- Carries the trailing squeegee of a floor scrubber and lets it rise and fall. One a machine, 2,000 a year.
- Datum: a cross axis between two tank walls, 124 mm apart, each with a fixed pivot of 15.8 mm diameter. The arm turns 10.3 degrees up about it.
- The squeegee's carrier swings flat under the arm, 82 mm below the axis. It hangs on an M10 bolt 64 mm behind the axis, and a second M10 bolt at 134 mm guides it and stops it 12 degrees to either side.
- A 3 mm lift cable passes down through the arm 148 mm behind the axis and 68 mm left of the middle. A nipple on its end, under the arm, pulls up with about 90 N.
- A torsion spring of 30 mm outside diameter sits round the right pivot, inside the arm. Its leg presses the arm down about 50 mm behind the axis, 37 mm right of the middle and 77 mm below the axis.
- Raised, nothing near the middle may come higher than 40 mm below the axis.
- Worst load: a snag pulls back with up to 365 N, 396 mm off the middle and about level with the carrier.
- Wet, with detergent.

The snag decides this part. 365 N at 396 mm makes 145 Nm of twist, which the two pivots take as about 1,220 N fore and aft, in opposite directions. Half the pull comes on top, so one leg sees 1,400 N.

I fold a saddle from 4.76 mm mild steel: a flat plate low down, with a leg up to each pivot. A leg is 40 mm wide, and where it joins its foot it sees 1,400 x 44 / 1,270 = 49 MPa. The legs also try to bend the plate's edges up and down, so each runs on as an upright flange to 80 mm behind the axis.

The plate takes the two bolts and narrows to 92 mm behind the flanges. An ear on the left reaches out to the cable. With the plate low, the raised arm stays under the height limit. It is laser-cut, folded twice and powder-coated. The two 16 mm pivot holes are masked, and greased instead: a coat of 0.06 to 0.1 mm would take 0.12 to 0.2 mm of their 0.2 mm play on the pivots.

The part in CadQuery (millimetres):

```python
"""Squeegee arm."""

import cadquery as cq

HEAVY = 4.76
TUNNEL_Y = 62
LEVER_X = 1117
LEVER_ARM = 163
PIVOT_D = 16
CARRIER_Z = 93
ARM_X = 806
ARM_Z = 180
ARM_FLANGE = 80
SWING_X = 870
SWING_R = 70
CABLE_Y = -68


def trough(width, bottom, radius):
    """A block along the arm from bottom up to its top, its lower edges rounded."""
    return (
        cq.Workplane("XY", origin=(-20, 0, bottom))
        .box(ARM_FLANGE + 20, width, 20 - bottom, centered=(False, True, False))
        .edges("|X and <Z")
        .fillet(radius)
    )


def make_squeegee_arm():
    y, z, swing = TUNNEL_Y - 0.3 - HEAVY / 2, CARRIER_Z + 5 + HEAVY / 2 - ARM_Z, SWING_X - ARM_X
    end, eye = swing + SWING_R + 32, LEVER_X - LEVER_ARM - ARM_X

    # the bent sheet, with the gauge as its inside radius
    channel = trough(2 * y + HEAVY, z - HEAVY / 2, 2 * HEAVY).cut(
        trough(2 * y - HEAVY, z + HEAVY / 2, HEAVY)
    )

    # it runs on as a flange along the plate
    leg = (
        cq.Workplane("XZ")
        .polyline([
            (-20, z - 10), (ARM_FLANGE, z - 10), (ARM_FLANGE, z + 28),
            (20, z + 36), (20, 20), (-20, 20),
        ])
        .close()
        .extrude(TUNNEL_Y, both=True)
    )
    leg = leg.edges("|Y").edges(">Z").fillet(18)
    leg = leg.edges("|Y").edges(cq.selectors.NearestToPointSelector((20, 0, z + 36))).fillet(20)
    leg = leg.edges("|Y").edges(cq.selectors.NearestToPointSelector((ARM_FLANGE, 0, z + 28))).fillet(10)

    # the cable's nipple hangs under the ear, beside the swinging carrier
    plate = (
        cq.Workplane("XY", origin=(0, 0, z - HEAVY / 2))
        .polyline([
            (10, 46), (end, 46), (end, CABLE_Y - 10),
            (eye - 10, CABLE_Y - 10), (eye - 32, -46), (10, -46),
        ])
        .close()
        .extrude(HEAVY)
    )
    plate = plate.edges("|Z and (>X or <Y)").fillet(8)
    plate = plate.edges("|Z").edges(cq.selectors.NearestToPointSelector((eye - 32, -46, z))).fillet(10)

    arm = channel.intersect(leg).union(plate)
    arm = (
        arm.edges("|Z")
        .edges(cq.selectors.BoxSelector((ARM_FLANGE - 1, -47, z - 1), (ARM_FLANGE + 1, 47, z + 1)))
        .fillet(5)
    )
    arm = arm.cut(cq.Workplane("XZ").circle(PIVOT_D / 2).extrude(TUNNEL_Y, both=True))
    return (
        arm.copyWorkplane(cq.Workplane("XY", origin=(0, 0, z + HEAVY / 2)))
        .pushPoints([(swing, 0), (swing + SWING_R, 0)])
        .hole(10.5)
        .pushPoints([(eye, CABLE_Y)])
        .hole(5)
    )


result = make_squeegee_arm()
```
